The outer track of a crossed roller bearing is split at mid-height so the rollers can be laid in. Design the rear half. Heights run from the rollers' mid-plane.

- Rollers: 38, 4 mm thick, on a 48.8 mm circle, tilted 45° both ways. Peak tilting moment is 180 N m.
- Front half: flat face at 0, with a 67 mm skirt round this part up to 7.9 mm. Six M2 threads at radius 30.6, from 36°, must close the bearing by itself.
- Gear ring behind: face at 8 mm, 56 mm recess 2.1 mm deep, sealed by an O-ring 54 × 1 mm.
- Twelve M3 screws pass at radius 31, from 15°, and clamp the whole stack. Two 2 mm pins reach 3 mm in from behind, at 7.5° and 187.5°.
- Inside, a 48 mm ring turns up to 3.1 mm; above it a gear cup flexes to 49.3 mm.
- 2,000 a year, in grease.

The stack screws clamp through this ring, so it is a stout block of 100Cr6, 8 mm high between its faces. The neighbour's skirt ends 0.1 mm lower, and the stack screws therefore press beside the rollers and never on the skirt.

It is turned from tube and drilled soft. Its 45° flank is then induction hardened 1.2 mm deep; the M3 holes begin 2.1 mm outside it. Flank, faces, rim and spigot are ground in one holding, because preload depends on the flank's height to 0.003 mm.

The M2 heads sink 3 mm into counterbores, 1 mm below the rear face, so the closed bearing can be tested and then stacked. The 55.99 mm spigot centres the gear ring, and a 53.2 mm lip above it carries the O-ring. Above the turning ring the bore widens to 51.6 mm to clear the flexing cup.

The part in CadQuery (millimetres):

```python
"""Upper race, the rear half of the outer track. Rear is up; heights count from the joint's output face, so the rollers' mid-plane lies at 9.2."""

from math import dist, sqrt
import cadquery as cq

SPLINE_Z = 17.2
SEAM, LEAD = 0.15, 0.3  # edge breaks at seams, lead-ins at fits
TRUE, DOWEL_PLAY = 0.01, 0.05  # on the diameter: the pilots that centre the gear's members; the holes of dowels that only clock
THREADS = {1.6: (0.35, 1.25, 1.8), 2: (0.4, 1.6, 2.2), 3: (0.5, 2.5, 3.4), 4: (0.7, 3.3, 4.5)}
RACE_R, RACE_Z, RACE_TOP = 24.4, 9.2, 12.3
ROLLER_D = 4
PRELOAD = 0.003  # the flanks are ground this much closer than a roller is thick; the rollers' grade is picked by the running torque
VEE = (ROLLER_D - PRELOAD) / sqrt(2)  # a roller's middle to each groove's bottom
OUTER_BORE_D = 49.6
RACE_SEAT_D = 67
RACE_BORE_D = 51.6
RACE_CORNER = 0.5
RACE_SCREW_N, RACE_SCREW_R, RACE_SCREW_A, RACE_SCREW_Z = 6, 30.6, 36, 14.2  # M2, which close the bearing as a unit
RACE_CBORE_D = 4.2
STACK_N = 12
STACK_R = 31
STACK_A = 15
PIN_N = 2
PIN_A = 7.5
PIN_D = 2
PIN_DEPTH = 4
PILOT_D, LIP_D = 56, 53.2
LIP_H = 0.6
LOWER_GLAND_Z = 18.5


def half_section(*corners):
    """A turned outline through (radius, height) or (radius, height, chamfer)."""
    points = []
    for before, corner, after in zip(corners[-1:] + corners[:-1], corners, corners[1:] + corners[:1]):
        here = corner[:2]
        for other in (before[:2], after[:2]) if len(corner) > 2 else ():
            share = corner[2] / dist(here, other)
            points.append(tuple(p + (q - p) * share for p, q in zip(here, other)))
        if len(corner) == 2:
            points.append(here)
    return cq.Workplane("XZ").polyline(points).close()


def upper_race():
    """The upper flank of the outer groove, and the spigot for the circular spline."""
    lip, bore = OUTER_BORE_D / 2, RACE_BORE_D / 2
    rim, pilot = (RACE_SEAT_D - TRUE) / 2, (PILOT_D - TRUE) / 2
    outline = half_section(
        (RACE_R + VEE, RACE_Z), (rim, RACE_Z, RACE_CORNER + SEAM), (rim, SPLINE_Z, LEAD), (pilot, SPLINE_Z), (pilot, LOWER_GLAND_Z, LEAD),
        (LIP_D / 2, LOWER_GLAND_Z), (LIP_D / 2, LOWER_GLAND_Z + LIP_H), (bore, LOWER_GLAND_Z + LIP_H, SEAM), (bore, RACE_TOP), (lip, RACE_TOP), (lip, RACE_Z + VEE + RACE_R - lip))
    return (
        outline.revolve(360, (0, 0, 0), (0, 1, 0))
        .edges("%CIRCLE")
        .filter(lambda e: abs(e.Center().z - RACE_TOP) < 1e-4 and abs(e.radius() - bore) < 1e-4)
        .fillet(RACE_CORNER)
    )


seat = cq.Workplane("XY", origin=(0, 0, SPLINE_Z))

result = (
    upper_race()
    .copyWorkplane(seat)
    .polarArray(STACK_R, STACK_A, 360, STACK_N)
    .hole(THREADS[3][2])
    .copyWorkplane(seat)
    .polarArray(RACE_SCREW_R, RACE_SCREW_A, 360, RACE_SCREW_N)
    .cboreHole(THREADS[2][2], RACE_CBORE_D, SPLINE_Z - RACE_SCREW_Z)
    .copyWorkplane(seat)
    .polarArray(STACK_R, PIN_A, 360, PIN_N)
    .hole(PIN_D + DOWEL_PLAY, PIN_DEPTH)
)
```
